Two cabinet doors meet in the middle of an opening. Behind the joint they need a fixed upright to shut against and lock to.

- Datum: the opening's middle, with depth measured inward from the doors' faces.
- The opening is 747 mm high between two sills of 1.5 mm sheet.
- The doors' edges are at x = ±1.5 mm, and their flanges end at depth 24 mm.
- A lock sits 47.5 mm to one side and 56.5 mm above the middle. Its cam reaches 38 mm toward the joint, with its front at depth 28 mm.
- A magnetic catch with an M5 stud stands in front, at x = -19, z = 200.
- A hand trying the locked door pulls with 40 N. The upright may spring, but must come back.
- Indoors; 600 a year.

The door flanges stop at depth 24 and the cam turns at 28. A 3 mm strip fits between them with 1 mm of play, and it can be a plain laser-cut flat of DC01, welded to both sills.

At 56 mm wide it backs each door by 26.5 mm. Its edge is 19.5 mm from the lock, so the cam laps it by 18.5 mm. The catch screws into an M5 clinch nut, for which there is a 6.4 mm hole.

The flat strip is cheap but limber. With hinged ends, 40 N at the lock gives 40 x 430 x 317 / 747 = 7300 N mm, or 87 MPa, which DC01 springs back from. It can bow by as much as 13 mm, though, less so far as the welded sills hold its ends. If guests pull harder than that, it needs folded edges.

The part in CadQuery (millimetres):

```python
"""Mullion."""

import cadquery as cq

CABINET_LOW, CABINET_TOP = 80, 901
PLATE = 3
CLINCH = {4: (5.4, 7.9), 5: (6.4, 8.7)}  # self-clinching nuts: hole, body
TUBE = 40
TUBE_R = 3
SILL = TUBE - TUBE_R
DOOR_DEEP = 24
MULLION_WIDTH = 56
CATCH_X = -19
CATCH_Z = 200

half = (CABINET_TOP - CABINET_LOW) / 2 - SILL
mullion = (
    cq.Workplane("ZX", origin=(0, DOOR_DEEP, 0))
    .rect(2 * half, MULLION_WIDTH)
    .moveTo(CATCH_Z, CATCH_X)
    .circle(CLINCH[5][0] / 2)
    .extrude(PLATE)
)

result = mullion
```
